- The low nose of a floor robot is ringed by a U-shaped guard of 4 mm stainless steel strip. This part ties the guard's two sides together and fixes them to the base plate.
- Datum: vehicle's centre plane (x = 0), top of the base plate (z = 0).
- Guard sides: inner faces at x = ±206, from z = -2 to z = 22. The joint to them never has to come undone.
- Base plate: 4 mm thick, 140 mm wide here, with 5.5 mm holes at x = ±50, 10 mm from its front edge. Screws come from below.
- A laser scanner looks out above z = 22, and its window hangs down to z = 25.
- Load: a shoe against the guard, 150 N in any direction, taken at one end.
- Wet floor, splashes. 50 a year.

The guard is stainless and the joint never has to come undone, so a bar of stainless 304 is welded in; it also stands the wet. Flat bar needs only sawing to 412 mm and tapping.

The section is 10 mm wide and 20 mm high. At 20 mm it stays 2 mm under the scanner's view and 5 mm under its window.

A push at one end bends the bar about the nearer screw, 156 mm away: 150 x 156 = 23,400 N mm. Lengthwise of the vehicle the bar is only 10 mm deep, and the thread takes half of that over its lower part. About 315 mm³ remain, so the stress is 74 MPa, roughly a third of the yield strength.

The two M5 threads are blind, 9 mm deep from below. The top stays closed, and water cannot stand in them.

The model, in build123d:

```python
"""Guard bar."""

import math
from build123d import *

HALF_WIDTH = 210
GUARD_T = 4
BAR_W = 10
BAR_H = 20
BAR_SCREW_X = 50
BAR_THREAD = 9
PITCH = {3: 0.5, 4: 0.7, 5: 0.8, 6: 1, 12: 1.75}
SIDES = (-1, 1)
UP = (0, 0, 1)
FORE = (0, 1, 0)
CUT = Mode.SUBTRACT


def outline(*corners):
    """A closed sketch through corners (u, v), or (u, v, radius) where one is rounded."""
    with BuildSketch() as shape:
        Polygon(*[corner[:2] for corner in corners], align=None)
        for u, v, radius in (corner for corner in corners if len(corner) == 3):
            fillet(shape.vertices().sort_by_distance((u, v, 0))[0], radius)
    return shape.sketch


def across(axis, at):
    """The sketch plane square to an axis: (y, z) on x, (x, z) on y, (x, y) on z."""
    return {"x": Plane.YZ.offset(at), "y": Plane.XZ.offset(-at), "z": Plane.XY.offset(at)}[axis]


def prism(axis, sketch, start, end, mode=Mode.ADD):
    """Extrudes a sketch along an axis."""
    way = {"x": (1, 0, 0), "y": FORE, "z": UP}[axis]
    extrude(across(axis, min(start, end)) * sketch, amount=abs(end - start), dir=way, mode=mode)


def rounds(axis, d, places, start, end, mode=Mode.ADD):
    """Round bosses along an axis."""
    with BuildSketch() as circles:
        with Locations(*places):
            Circle(d / 2)
    prism(axis, circles.sketch, start, end, mode)


def holes(axis, d, places, start, end):
    rounds(axis, d, places, start, end, CUT)


def block(x0, x1, y0, y1, z0, z1, mode=Mode.ADD):
    prism("z", outline((x0, y0), (x1, y0), (x1, y1), (x0, y1)), z0, z1, mode)


def tapped(d, mouth, depth, at=(0, 0)):
    """A blind thread along Z, on a core hole three pitches deeper."""
    core = d - PITCH[d]
    holes("z", d, [at], mouth, mouth + depth)
    holes("z", core, [at], mouth, mouth + depth + math.copysign(3 * PITCH[d], depth))


with BuildPart() as bar:
    block(GUARD_T - HALF_WIDTH, HALF_WIDTH - GUARD_T, -BAR_W / 2, BAR_W / 2, 0, BAR_H)
    for side in SIDES:
        tapped(5, 0, BAR_THREAD, (side * BAR_SCREW_X, 0))

result = bar.part
```
